Where a robot's cable loom enters the elbow, spatter must be kept out of the wiring room and the loom must not rub on the cast cover.

The entry is a spout in that cover, closed underneath by a flat gasket. Measured from the cover's joint face, the opening is 33 mm high. It is 35.7 mm wide at the bottom and 32.8 mm at the top, where its corners have a 14 mm radius. About 30 mm of its length is straight. When the cover is fitted, the joint face stands upright on the robot and the spout's mouth points down, so the cover goes on from the side; top and bottom are given here as if the spout lay on that face.

The loom is 20 mm across, and its centre runs 14 mm above the joint face. It is already clamped and has plugs at both ends when this part goes on; the cover follows last. The loom hardly moves here. Oil mist and grinding dust are present. 1,500 are needed each year.

With plugs on both ends the loom cannot be threaded through a closed ring, so the grommet has to open. I cut it from NBR sheet, which stands oil, on a steel-rule die. Every edge is then square to the sheet, and the whole part is one outline.

That outline repeats the spout: 33 mm high, tapering from 35.7 to 32.8 mm, with 14 mm corners at the top. The hole is 21 mm, centred 14 mm above the base. A slit runs from it straight down to the base, so the grommet is spread and pushed over the loom. The cover's walls then keep it closed.

At 8 mm thick it tilts on the loom by about 6 degrees at most while the cover is put on. But the loom runs steeply down through the spout, so a loose grommet would slide along it even before the cover is on. The hole leaves 0.5 mm round the loom: enough to stop spatter and chafing, but not a seal against fine dust.

By itself the grommet has no hold lengthwise: it is loose on the loom, and the spout is smooth and no tighter than the outline. It would slide down out of the mouth and leave the entry open to spatter. So before the cover goes on, a cable tie 2.5 mm wide is drawn tight round the loom against each face, with its head toward the spout's top, where 9 mm is free. The heads reach well past the 0.5 mm gap, so the grommet can't slip over them. The ties also place it within the spout's straight length.

The part in build123d (millimetres):

```python
"""Spout grommet, lying flat: y is the height above the cover's joint face, and z runs along the loom, on which a cable tie against each face holds it."""

import math
from collections import namedtuple
from build123d import *

DIE_DRAFT = 2.5
STOCK = 3
SPOUT_W = 36
SPOUT_H = 33
GROMMET_T = 8
ARM_LOOM_D = 20
Thread = namedtuple("Thread", "pitch clear head key button")
METRIC = {3: Thread(0.5, 3.4, 5.5, 2.5, 5.7), 4: Thread(0.7, 4.5, 7, 3, 7.6), 5: Thread(0.8, 5.5, 8.5, 4, 9.5), 6: Thread(1, 6.6, 10, 5, 10.5),
          8: Thread(1.25, 9, 13, 6, 14), 10: Thread(1.5, 11, 16, 8, 17.5), 12: Thread(1.75, 13.5, 18, 10, 21)}
X, Y, Z = Vector(1, 0, 0), Vector(0, 1, 0), Vector(0, 0, 1)
CUT, HERE = Mode.SUBTRACT, Location()


def axis_at(point, way, x=None):
    """A place whose z points along way."""
    return Plane(point, x_dir=(Y if abs(Vector(way).X) > 0.9 else X) if x is None else x, z_dir=way).location


def polar(r, angle):
    return r * math.cos(math.radians(angle)), r * math.sin(math.radians(angle))


def spot(place, *point):
    return (place * Location(Vector(*point))).position


def aim(place, way):
    return spot(place, way) - place.position


Seat = namedtuple("Seat", "name points way d depth bore fit", defaults=(0, False))  # bore: the opening in its floor; fit: H7 with a lead-in
Groove = namedtuple("Groove", "name points way d depth inner")
Flat = namedtuple("Flat", "name points way d depth")  # a band d wide along the points
Cone = namedtuple("Cone", "name points way d depth")  # 30 degrees a side, to lead an O-ring into a bore
Drill = namedtuple("Drill", "name points way d depth reamed square", defaults=(0, False))  # reamed: so deep; square: with a flat floor
Tap = namedtuple("Tap", "name points way d depth through")
LEAD_IN = 0.5


def arcs(circles, inset=0):
    """The face inside arcs (x, y, radius) that tangents join, counter-clockwise; a negative radius is hollow."""
    circles = [(Vector(x, y), r - inset) for x, y, r in circles]
    outward = []
    for (a, ra), (b, rb) in zip(circles, circles[1:] + circles[:1]):
        outward.append(math.degrees(math.atan2((b - a).Y, (b - a).X) - math.acos((ra - rb) / (b - a).length)))
    with BuildSketch() as sketch:
        with BuildLine():
            for k, (centre, r) in enumerate(circles):
                start, end, (after, r_after) = outward[k - 1], outward[k], circles[(k + 1) % len(circles)]
                turn = (end - start) % 360 - 360 * (r < 0)
                if r:
                    ThreePointArc(*(centre + Vector(polar(r, start + turn * f)) for f in (0, 0.5, 1)))
                Line(centre + Vector(polar(r, end)), after + Vector(polar(r_after, end)))
        make_face()
    return sketch.sketch


def corners(points, inset=0):
    """The face inside corners (x, y, radius), counter-clockwise."""
    circles = []
    for k, (x, y, r) in enumerate(points):
        here = Vector(x, y)
        a, b = (here - Vector(points[k - 1][:2])).normalized(), (Vector(points[(k + 1) % len(points)][:2]) - here).normalized()
        side = math.copysign(1, a.cross(b).Z)
        r = side * max(r - side * inset, min(r, 4))
        centre = here + Z.cross(a + b) * ((r + inset) / (1 + a.dot(b)))
        circles.append((centre.X, centre.Y, r))
    return arcs(circles)


def oblong(x0, x1, y0, y1, r=0):
    return corners([(x0, y0, r), (x1, y0, r), (x1, y1, r), (x0, y1, r)])


def discs(d, *points):
    with BuildSketch() as sketch:
        with Locations(*(tuple(p)[:2] for p in points or [(0, 0)])):
            Circle(d / 2)
    return sketch.sketch


def pad(sketch, z0, z1, on=HERE, mode=Mode.ADD):
    """Extrudes a sketch from z0 to z1 of a place."""
    extrude(on * Pos(0, 0, z0) * sketch, amount=z1 - z0, dir=aim(on, Z), mode=mode)


def turned(profile, on=HERE, mode=Mode.ADD):
    """Revolves a profile of (diameter, z) about the z of a place."""
    with BuildSketch(Plane.XZ) as sketch:
        with BuildLine():
            Polyline(*((d / 2, z) for d, z in profile), close=True)
        make_face()
    revolve(on * sketch.sketch, Axis(on.position, aim(on, Z)), mode=mode)


def cutter(feature):
    """What a machined feature takes away."""
    with BuildPart() as tool:
        if isinstance(feature, Flat):
            place = axis_at(feature.points[0], feature.way)
            path = [spot(place.inverse(), p) for p in feature.points]
            with BuildSketch(Plane(place)):
                for a, b in zip(path, path[1:]):
                    with Locations(((a + b) / 2)):
                        SlotCenterToCenter((b - a).length, feature.d, rotation=math.degrees(math.atan2((b - a).Y, (b - a).X)))
            extrude(amount=feature.depth)
        elif isinstance(feature, Seat):
            mouth = [(feature.d, feature.depth - LEAD_IN), (feature.d + 2 * LEAD_IN, feature.depth)] if feature.fit else [(feature.d, feature.depth)]
            turned([(0, 0), (feature.d, 0), *mouth, (0, feature.depth)])
        elif isinstance(feature, Groove):
            turned([(feature.inner, 0), (feature.d, 0), (feature.d, feature.depth), (feature.inner, feature.depth)])
        elif isinstance(feature, Cone):
            turned([(0, -feature.depth), (feature.d, -feature.depth), (feature.d + 2 * feature.depth * math.tan(math.radians(30)), 0), (0, 0)])
        elif isinstance(feature, Tap) and not feature.through:
            core, floor = feature.d - METRIC[feature.d].pitch, -feature.depth - 2 * METRIC[feature.d].pitch
            turned([(0, floor), (core, floor), (core, -feature.depth), (feature.d, -feature.depth), (feature.d, 0), (0, 0)])
        else:
            pad(discs(feature.d), -feature.depth, 0)
    return tool.part.solids() if isinstance(feature, Flat) else [tool.part.solid().moved(axis_at(p, feature.way)) for p in feature.points]


def machine(*features):
    """Cuts faces and seats one by one, then all holes."""
    for feature in features:
        if not isinstance(feature, (Drill, Tap)):
            add(cutter(feature), mode=CUT)
    if holes := [tool for feature in features if isinstance(feature, (Drill, Tap)) for tool in cutter(feature)]:
        add(holes, mode=CUT)


def grommet_blank():
    low, high = (SPOUT_W / 2 - (z + STOCK + 1) * math.tan(math.radians(DIE_DRAFT)) for z in (0, SPOUT_H))
    with BuildSketch() as blank:
        add(corners([(-low, 0, 0), (low, 0, 0), (high, SPOUT_H, 14), (-high, SPOUT_H, 14)]))
        add([discs(ARM_LOOM_D + 1, (0, 14)), oblong(-0.2, 0.2, -1, 14)], mode=CUT)
    return blank.sketch


Sheet = namedtuple("Sheet", "blank thickness taps", defaults=((),))
GROMMET_SHEET = Sheet(grommet_blank, GROMMET_T)
sheet = GROMMET_SHEET

with BuildPart() as piece:
    extrude(sheet.blank(), sheet.thickness, dir=Z)
    machine(*sheet.taps)

result = piece.part
```
